At the foot of a drone's sprung nose leg, one piece must join a 9.95 mm steel rod to two 3 mm fork plates whose inner faces are 28 mm apart. Measured from the rod's lower end, rod and plates share 4 mm cross bolts at heights of 6 and 18 mm, a coil spring of 13 mm inner and 20 mm outer diameter stands at 24 mm, and the tyre, 38 mm in radius, turns about a point 44 mm below and 20 mm behind. The worst landing brings 680 N up through the wheel and 200 N aft at the ground, 82 mm below the rod's end; the yearly need is 20, for use in wet and dust.

Everything here meets on flat, square faces, so a slice of 30 × 20 mm 6061-T6 flat bar, 24 mm long, needs only sawing, milling to 28 mm width, and drilling and reaming in a jig. Anodising protects it.

The 28 mm width sets the fork's gap, and the 20 mm depth supports the whole ring of the spring. The rear lower edge clears the tyre by 7 mm.

The rod enters a 10 mm bore that runs right through. Both cross holes, 4.2 mm, pass through the rod too, so the same two bolts hold plates, crown and rod against pull and turning.

About the crown's middle the landing gives 200 × 0.094 + 680 × 0.020 = 32 N m. Over the 12 mm between bolts that is 2.7 kN, or 1.35 kN on each side. Each side has 9 mm of metal beside the bore: 1,350 / (9 × 4) = 38 MPa, far below yield.

The model, in build123d:

```python
"""Fork crown."""

from build123d import *

CROWN = (28, 20, 24)
CROWN_BOLTS = (6, 18)
ROD_D = 10
ON_TOP = (Align.CENTER, Align.CENTER, Align.MIN)
CUT = Mode.SUBTRACT


def boss(d, start, end, mode=Mode.ADD):
    """Feature: a cylinder from one point to another."""
    way = Vector(end) - Vector(start)
    with Locations(Location(Plane(start, z_dir=way))):
        Cylinder(d / 2, way.length, align=ON_TOP, mode=mode)


def bore(d, start, end):
    """Feature: a hole from one point to another."""
    boss(d, start, end, CUT)


with BuildPart() as piece:
    with BuildSketch():
        Rectangle(*CROWN[:2])
    extrude(amount=CROWN[2])
    Hole(ROD_D / 2)
    for z in CROWN_BOLTS:
        bore(4.2, (-CROWN[0], 0, z), (CROWN[0], 0, z))

result = piece.part
```
